A sea reel's inner gear-case plate carries the drive. Origin: spool axis; X forward, Y up; heights h toward the handle, from 3 below the frame's rim; mm.

- Frame: oval recess, radius 42.1, centres 10 apart about (6,-1.5), tilted -3.5°; 3.45 pegs to h 2 at (40.7,20.2) and (-28.7,-23.2); 7.2-wide bosses on radius 39 at 12°, 72°, 116°, 244°; one 4 wide above (15.5,37.6). Wall and 12° boss are cut down to h 0 within Ø68.3 round the drive bearing's axis.
- Harness lug, on the rim before this plate goes in past it, h 3 to 5: lower edge through (20,35.5), (11,37.5), (-4,37.5), (-12,30.5), (-32,31.3).
- Spool bearing 13×4, h -7.7, 0.3 float: 140 N.
- Pinion bush Ø12×4.4, h -2.5: 410 N.
- Drive bearing 19×5 at (22.7,-21.2), h -1.1: 620 N. Above it, the shaft's Ø16 flange, and a Ø44 ratchet from h 5.
- Cover, Ø68 there, from h 2: 2.2 screws at (51.2,-32.1), (25.9,-51.5), (12.2,27.4), (-24,-18.1); last two in Ø5 dowels.
- Yoke: Ø3.2 holes at ±(8.5,9.1), h 6.1, lifting 2.5; springs above it, to h 13.3.
- Jack: 18 wide, sliding along 137°.
- Eccentric: Ø3.15 bore at (-19,17.7), h 3.4.
- Toggle wire Ø1.6 at (-4.7,33.1).
- Dog pin Ø4 at (-5.8,-32.7), from h 1: 530 N; its Ø3.2 spring ends at (-12.2,-18), h 6.
- Worm clip Ø7 at (43.1,-2.6).
- Salt water; 40,000 yearly.

So many seats and posts in one plate call for a moulding. PA6-GF30 is strong enough, with about 100 MPa when damp: the drive bearing presses on its seat with 620 / (19 × 4.9) = 6.7 MPa.

The plate is 2 mm thick, with the bearings' seats built up as rings of about 2.2 mm wall, so that they don't sink. The dog spring's seat, 4 × 6.6 mm, is solid up to h 4.4, and the posts are up to 4.6 mm thick; these may leave sinks under the plate, where nothing bears. The drive bearing's seat is 0.1 mm under size and grips it. The spool bearing's is 13.02 mm, so that the bearing can slide with the float.

One frame peg enters a round 3.5 mm hole, reamed from the spool bearing's seat; the other enters a slot 0.6 mm longer that points nearly at the first. Shrinkage then can't push the bearing off its axis. Sockets of 5.15 mm take the cover's dowels.

The yoke's posts step from 4.4 to 3 mm, and the step is its rest. Two ribs guide the jack. The dog pin stands 4.15 mm deep, at 530 / (4 × 4.15) = 32 MPa. A 2 mm hole drains the case.

The part in FreeCAD (millimetres):

```python
"""Bridge, the gear case's inner plate. Z counts from the middle of the spool: z = h + 33.5."""

import FreeCAD as App
import Part
from FreeCAD import Vector
from math import cos, radians, sin, tan


def polar(radius, angle):
    return Vector(radius * cos(radians(angle)), radius * sin(radians(angle)), 0)


def place(position, angle=0):
    """A place on the XY plane, turned about Z."""
    return App.Placement(Vector(position), App.Rotation(Vector(0, 0, 1), angle))


CASE_R, CASE_SPREAD, CASE_TILT = 44.5, 5, -3.5
OVAL = place((6, -1.5, 0), CASE_TILT)
WALL, DRAFT = 2.2, 1
SCREW_INSET, LUG_SCREW = 5.5, 116
COVER_SCREWS = (12, 72, LUG_SCREW, 244)
GEAR_CASE_R, BRIDGE_Z, DECK = 34, 33.5, 35.5
DRAIN_D = 2
DOWEL_D, DOWEL_L, LEAD_IN = 5, 2, 0.4  # two of the cover's screw bosses are dowels in the bridge
LOCATORS = (40, 220)
LOCATOR_INSET = 7.5
LOCATOR_D = 3.5
LIP_INSET = WALL + 0.35
MODULE = 0.8
SHIFT = 0.3
GEAR_TEETH, PINION_TEETH = 64, 13
SPOOL_TEETH, IDLER_TEETH, IDLER_PINION_TEETH, WORM_TEETH = 14, 52, 20, 22
DRIVE_ANGLE = -43
DRIVE = polar(MODULE * ((GEAR_TEETH + PINION_TEETH) / 2 + SHIFT), DRIVE_ANGLE)
IDLER = polar(MODULE * (SPOOL_TEETH + IDLER_TEETH) / 2, CASE_TILT)
WORM = IDLER + polar(MODULE * (IDLER_PINION_TEETH + WORM_TEETH) / 2, CASE_TILT)
BRIDGE_SCREWS = [DRIVE + polar(30.5, -21), DRIVE + polar(30.5, -84), polar(30, 66), polar(30, 217)]
BEARING_D = 13
BEARING_W = 4
SPOOL_FLOAT = 0.3
HEAD_BEARING_Z = 25.8
BEARING_STOP = HEAD_BEARING_Z + BEARING_W + SPOOL_FLOAT
SHAFT_FLANGE = 16
DRIVE_BEARING_D = 19
DRIVE_BEARING_W = 5
DRIVE_BEARING_Z = 32.4
RATCHET_Z = 38.5
RATCHET_T = 2
WASHER_T = 0.5
GEAR_Z = RATCHET_Z + RATCHET_T + WASHER_T
DOG = place(DRIVE, 165)
DOG_PIVOT, DOG_T, DOG_PIN_D, DOG_PIN_L = (24.5, 18.5, 0), 1.5, 4, 10
DOG_SPRING_AT, DOG_SPRING_L = Vector(27.5, 6, 0), 7
DOG_Z = RATCHET_Z + (RATCHET_T - DOG_T) / 2
DOG_PIN, DOG_PIN_Z = DOG * place(DOG_PIVOT), DOG_Z + (DOG_T - DOG_PIN_L) / 2
CLUTCH = place((0, 0, 0), DRIVE_ANGLE + 180)
ECCENTRIC_X = 26
PINION_HEAD = 8.8
BUSH_Z, BUSH_D = 31, 12
YOKE_Z = 39.6
YOKE_POST = 12.5
SPRING_SEAT = 46.8
JACK_W = 18
ECCENTRIC_Z = 36.9
PIVOT_D = 3
TOGGLE_ANCHOR = 21
TOGGLE_WIRE = 1.6


def placed(body, *places):
    """Copies of a body at the given places."""
    copies = []
    for p in places:
        copy = body.copy()
        copy.Placement = p * body.Placement
        copies.append(copy)
    return Part.Compound(copies)


def turned(*points):
    """A round body from its (radius, z) corners."""
    corners = [Vector(r, 0, z) for r, z in points]
    profile = Part.Face(Part.makePolygon(corners + corners[:1]))
    return profile.revolve(Vector(0, 0, 0), Vector(0, 0, 1), 360)


def post(diameter, z0, z1, draft=0.0):
    """A round post or hole that narrows from z0 to z1."""
    return turned((0, z0), (diameter / 2, z0), (diameter / 2 - abs(z1 - z0) * tan(radians(draft)), z1), (0, z1))


def socket(diameter, mouth, floor, lead=LEAD_IN):
    """A round hole with a lead-in at its mouth."""
    r = diameter / 2
    return turned((0, mouth), (r + lead, mouth), (r, mouth + (lead if floor > mouth else -lead)), (r, floor), (0, floor))


def slot(length, width, z0, z1):
    """A body with round ends, lying along X, from z0 up to z1."""
    x, r = (length - width) / 2, width / 2
    outline = Part.Wire([
        Part.LineSegment(Vector(-x, -r, z0), Vector(x, -r, z0)).toShape(),
        Part.Arc(Vector(x, -r, z0), Vector(x + r, 0, z0), Vector(x, r, z0)).toShape(),
        Part.LineSegment(Vector(x, r, z0), Vector(-x, r, z0)).toShape(),
        Part.Arc(Vector(-x, r, z0), Vector(-x - r, 0, z0), Vector(-x, -r, z0)).toShape(),
    ])
    return Part.Face(outline).extrude(Vector(0, 0, z1 - z0))


def rim(angle, inset=SCREW_INSET):
    """A place inside the oval's edge, with X pointing outward."""
    spread = CASE_SPREAD if cos(radians(angle)) > 0 else -CASE_SPREAD
    return OVAL * place(polar(CASE_R - inset, angle) + Vector(spread, 0, 0), angle)


def lug_outline():
    """The harness lug: a low rail on top of the case, with an eye behind."""
    corners = [(20, 35.5, 1), (20, 42.3, 1.5), (11, 44, 5), (7, 43.6, 5), (-1, 44.3, 20), (-32, 42, 5), (-32, 31.3, 3),  # eye
               (-12, 30.5, 5), (-4, 37.5, 5), (11, 37.5, 5)]
    points = [Vector(x, y, 0) for x, y, _ in corners]
    arcs = []
    for i, (_, _, radius) in enumerate(corners):
        corner = points[i]
        back = (points[i - 1] - corner).normalize()
        ahead = (points(i + 1) if callable(points) else points[(i + 1) % len(points)]) - corner
        ahead.normalize()
        half = back.getAngle(ahead) / 2
        reach = radius / tan(half)
        middle = (back + ahead).normalize() * (radius / sin(half) - radius)
        arcs.append((corner + back * reach, corner + middle, corner + ahead * reach))
    edges = []
    for i, (start, middle, end) in enumerate(arcs):
        edges.append(Part.Arc(start, middle, end).toShape())
        edges.append(Part.LineSegment(end, arcs[(i + 1) % len(arcs)][0]).toShape())
    return Part.Wire(edges)


oval_width = 2 * (CASE_R - LIP_INSET)
oval = slot(2 * CASE_SPREAD + oval_width, oval_width, BRIDGE_Z, DECK)
screw_slot = slot(6 + 7.5, 7.5, BRIDGE_Z, DECK)
lug = Part.Face(lug_outline()).makeOffset2D(0.3).extrude(Vector(0, 0, DECK + 1))
part = (
    placed(oval, OVAL)
    .cut(placed(screw_slot, *[rim(a) * place((3, 0, 0)) for a in COVER_SCREWS]))
    .cut(lug)
    .fuse(placed(post(2 * GEAR_CASE_R, BRIDGE_Z, DECK), place(DRIVE)))
)

# Seats for the spool's bearing, the pinion's bush and the drive shaft's bearing
part = (
    part.fuse(post(BEARING_D + 2 * WALL, BRIDGE_Z, HEAD_BEARING_Z + 0.1, DRAFT))
    .cut(socket(BEARING_D + 0.02, HEAD_BEARING_Z + 0.1, BEARING_STOP))
    .cut(post(PINION_HEAD + 1.6, BEARING_STOP, BUSH_Z))
    .cut(post(BUSH_D - 0.1, BUSH_Z, DECK))
    .fuse(placed(post(DRIVE_BEARING_D + 2 * WALL, DECK, RATCHET_Z - 0.3), place(DRIVE)))
    .fuse(placed(post(DRIVE_BEARING_D + 2 * WALL, BRIDGE_Z, DRIVE_BEARING_Z + 0.1), place(DRIVE)))
    .cut(placed(socket(DRIVE_BEARING_D - 0.1, DRIVE_BEARING_Z + 0.1, DRIVE_BEARING_Z + DRIVE_BEARING_W), place(DRIVE)))
    .cut(placed(post(SHAFT_FLANGE + 1, DECK, RATCHET_Z), place(DRIVE)))
)

# Holes for the frame's pegs, and sockets for the cover's dowels
# A round hole for the front peg, and for the rear one a slot that points nearly at it
front, rear = (rim(a, LOCATOR_INSET) for a in LOCATORS)
width, play = LOCATOR_D, 0.6
lead_width = width + 2 * LEAD_IN
peg_slot = slot(play + width, width, BRIDGE_Z, DECK)
peg_lead = slot(play + lead_width, lead_width, BRIDGE_Z - LEAD_IN, BRIDGE_Z + LEAD_IN)
peg_lead = peg_lead.makeChamfer(LEAD_IN, [e for e in peg_lead.Edges if e.BoundBox.ZMin > BRIDGE_Z])
dowels = [place(p) for p in BRIDGE_SCREWS[2:]]
part = (
    part.cut(placed(socket(width, BRIDGE_Z, DECK), front))
    .cut(placed(peg_slot, rear))
    .cut(placed(peg_lead, rear))
    .fuse(placed(post(DOWEL_D + 3.2, DECK, DECK + DOWEL_L, DRAFT), *dowels))
    .cut(placed(socket(DOWEL_D + 0.15, DECK + DOWEL_L, DECK), *dowels))
)

# Yoke posts, guides for the jack, the eccentric's pivot, and a socket for the toggle spring
yoke_posts = [CLUTCH * place((0, y, 0)) for y in (-YOKE_POST, YOKE_POST)]
guides = [CLUTCH * place((2.5, y, 0)) for y in (-(JACK_W + 1.9) / 2, (JACK_W + 1.9) / 2)]
eccentric = CLUTCH * place((ECCENTRIC_X, 0, 0))
toggle = CLUTCH * place((ECCENTRIC_X, -TOGGLE_ANCHOR, 0))
part = (
    part.fuse(placed(post(4.4, DECK, YOKE_Z, DRAFT), *yoke_posts))
    .fuse(placed(post(3, YOKE_Z, SPRING_SEAT - 0.2, 0.6), *yoke_posts))
    .fuse(placed(Part.makeBox(15, 1.6, 2.5, Vector(-7.5, -0.8, DECK)), *guides))
    .fuse(placed(post(PIVOT_D + 1.6, DECK, ECCENTRIC_Z), eccentric))
    .fuse(placed(post(PIVOT_D, ECCENTRIC_Z, ECCENTRIC_Z + 3.5), eccentric))
    .fuse(placed(post(5.6, BRIDGE_Z, BRIDGE_Z - 3, DRAFT), toggle))
    .cut(placed(socket(TOGGLE_WIRE + 0.3, DECK, BRIDGE_Z - 3, 1.3), toggle))
)

# Socket for the dog's pin and seat for its spring
spring = DOG * place(DOG_SPRING_AT + Vector(DOG_SPRING_L, 0, 0))
slope = (GEAR_Z - DECK) * tan(radians(0.6))
spring_seat = Part.makeWedge(-2, DECK, -3.3, -3.3 + slope, -2 + slope, 2, GEAR_Z, 3.3, 3.3 - slope, 2 - slope)
spring_seat = spring_seat.rotated(Vector(0, 0, 0), Vector(1, 0, 0), 90)
spring_pocket = Part.makeBox(3, 3.5, GEAR_Z - RATCHET_Z + 0.6, Vector(-3, -1.75, RATCHET_Z - 0.6))
part = (
    part.fuse(placed(post(8.4, DECK, DOG_Z - 0.1, DRAFT), DOG_PIN))
    .cut(placed(post(DOG_PIN_D + 0.1, DOG_PIN_Z, DOG_Z), DOG_PIN))
    .fuse(placed(spring_seat, spring))
    .cut(placed(spring_pocket, spring))
)

drain = DRIVE + polar(GEAR_CASE_R - WALL - DRAIN_D / 2, -98)
for places, diameter in ((BRIDGE_SCREWS, 2.4), ([WORM], 9), ([drain], DRAIN_D)):
    part = part.cut(placed(post(diameter, BRIDGE_Z, DECK), *[place(p) for p in places]))

result = part.removeSplitter()
Part.show(result)
```
